In a holding brake, springs press a lined disc with 750 N against a fixed plate: this part. Its front face is the datum. The lining touches it between 64 and 76 mm across and passes on half of the brake's 21 N m. Three M4 screws on an 86 mm circle hold it down on spacers with 8 mm shims. A hub 43 mm across its corners turns inside it. A fitter must be able to read the stroke of the armature, which lies in front of the disc, with a dial gauge from behind at three points on that same circle. The surrounding cover leaves a 97 mm bore, and 8.8 mm behind the datum for the plate and its 2.2 mm screw heads. 3,000 are needed each year.

A flat friction face is what counts here. I laser-cut the plate from 4.76 mm S235, drill it in a jig and grind both faces to 4.5 mm.

The outside is 95 mm, about 1 mm clear of the cover all round, and leaves 2.25 mm of metal outside the holes. The 46 mm bore clears the turning hub by 1.5 mm and stays well inside the lining.

Six equal 4.5 mm holes lie on the 86 mm circle. Three take the screws. The three between them let the gauge's tip past the disc to the armature.

Each screw holds 250 N of spring force and 81 N of braking force. An M4 tightened to 2.5 N m clamps with about 3.1 kN, which outweighs the springs; friction carries the braking force, and the plate needs no dowels.

The model, in build123d:

```python
"""Pressure plate."""

import math
from build123d import *

CLEAR = {3: 3.4, 4: 4.5, 5: 5.5}
PRESSURE_T = 4.5
PRESSURE_OD, PRESSURE_BORE = 95, 46
SPACER_CIRCLE = 86
SPACER_START = 30
ON_BASE = (Align.CENTER, Align.CENTER, Align.MIN)


def polar(r, angle):
    return r * math.cos(math.radians(angle)), r * math.sin(math.radians(angle))


def ring_of(circle, count, start=0):
    return [polar(circle / 2, start + k * 360 / count) for k in range(count)]


SPACERS = ring_of(SPACER_CIRCLE, 3, SPACER_START)
GAUGE_HOLES = ring_of(SPACER_CIRCLE, 3, SPACER_START + 60)

with BuildPart() as plate:
    Cylinder(PRESSURE_OD / 2, PRESSURE_T, align=ON_BASE)
    Hole(PRESSURE_BORE / 2)
    with Locations(*SPACERS, *GAUGE_HOLES):  # through the second three a dial gauge reads the armature's stroke
        Hole(CLEAR[4] / 2)

result = plate.part
```
